This shaft drives the chain that lifts the film unit of a mobile pallet wrapper. Positions are along the axis, from the outer end of the left bearing's ring.

- Two self-aligning bearings, 25 mm bore, locked by set screws: rings at 0 to 38 and 193 to 231 mm, balls centred at 11.5 and 204.5.
- Chain sprocket, 25 mm bore, chain line at 108, pitch radius 34.6. Its hub ends at 132. Key 8 x 7 x 25.
- Worm reducer with a hollow shaft, 18 mm bore, from 239 to 317. Key 6 x 6 x 40. It is kept on by an M6 screw and a washer at its far end.
- The reducer and motor weigh 6.4 kg, hang on this shaft, and are kept from turning by an arm of 100 mm in the plane at 240.
- Chain pull: 950 N rated, 1,500 N peak.
- Bearings and sprocket must slide on by hand. 200 a year.

Both bearings and the sprocket have the same bore, so most of the shaft is one plain diameter. I take bright C45 bar and grind it to 24.96 mm, 0.04 under, so that everything slides on and the set screws hold it.

At 239 mm it steps down to 17.98 mm for the reducer. It ends at 316.5, half a millimetre inside the hollow shaft, so the washer clamps the reducer and not the shaft's end. An M6 thread goes 14 mm deep there. Two keyseats are milled, centred at 118 and 278 mm.

At peak the chain pulls midway between the bearings: 1,500 N x 193 / 4 is 72 N m, or 58 MPa at the keyseat. The thin end is worse: at its keyseat 52 N m of torque makes 51 MPa of shear, which equals about 90 MPa of tension. The arm pulls only 1 mm from the step, so it hardly bends that end. C45 has ample margin for that.

The part in CadQuery (millimetres):

```python
"""Lift shaft."""

import cadquery as cq

PITCH = {3: 0.5, 4: 0.7, 5: 0.8, 6: 1, 8: 1.25, 10: 1.5, 12: 1.75}  # ISO 261 coarse
TAP_DRILL = {3: 2.5, 4: 3.3, 5: 4.2, 6: 5, 8: 6.8, 10: 8.5}
DRAW = 0.5  # a shaft ends so far short of the hub that its end screw clamps
MAST_HALF = 98
MAST_T = 3
MAST_IN = MAST_HALF - MAST_T
CHAIN_Y = 25
LIFT_SHAFT_D, LIFT_SHAFT_PLAY, GEAR_BORE = 25, 0.04, 18
SPROCKET_KEY, REDUCER_KEY = (8, 7, 25, 4), (6, 6, 40, 3.5)  # DIN 6885
FLANGE_RING = (2, 40)
HEAD_PLATE_T = 10
REDUCER_Y = 195
REDUCER_HALF = 39


def tapped(d, depth, z):
    """A blind thread, with the tap drill three pitches deeper."""
    core, drilled = TAP_DRILL[d], depth + 3 * PITCH[d]
    return (
        cq.Workplane("XZ", origin=(0, 0, z))
        .polyline([
            (0, 0),
            (d / 2, 0),
            (d / 2, -depth),
            (core / 2, -depth),
            (core / 2, -drilled),
            (0, -drilled - 0.3 * core),
        ])
        .close()
        .revolve(360, (0, 0), (0, 1))
    )


def keyseat(key, shaft, z):
    """A DIN 6885 seat on a shaft's +x side, with the key's middle at z."""
    width, _, length, depth = key
    return (
        cq.Workplane("YZ", origin=(shaft / 2 - depth, 0, z))
        .slot2D(length, width, 90)
        .extrude(shaft / 2 + depth)
    )


LIFT_SHAFT_Y = -MAST_IN + HEAD_PLATE_T + FLANGE_RING[0]  # its left end
LIFT_SHOULDER = REDUCER_Y - REDUCER_HALF - LIFT_SHAFT_Y
SPROCKET_KEY_Z, REDUCER_KEY_Z = CHAIN_Y + 10 - LIFT_SHAFT_Y, REDUCER_Y - LIFT_SHAFT_Y

body, end = LIFT_SHAFT_D - LIFT_SHAFT_PLAY, LIFT_SHOULDER + 2 * REDUCER_HALF - DRAW
shaft = (
    cq.Workplane("XY")
    .circle(body / 2)
    .extrude(LIFT_SHOULDER)
    .faces("<Z").edges().chamfer(1)
    .faces(">Z").edges().chamfer(0.5)
    .faces(">Z").workplane()
    .circle((GEAR_BORE - 0.02) / 2)
    .extrude(end - LIFT_SHOULDER)
    .faces(">Z").edges().chamfer(1)
    .cut(tapped(6, 14, end))
    .cut(keyseat(SPROCKET_KEY, LIFT_SHAFT_D, SPROCKET_KEY_Z))
    .cut(keyseat(REDUCER_KEY, GEAR_BORE, REDUCER_KEY_Z))
)

result = shaft
```
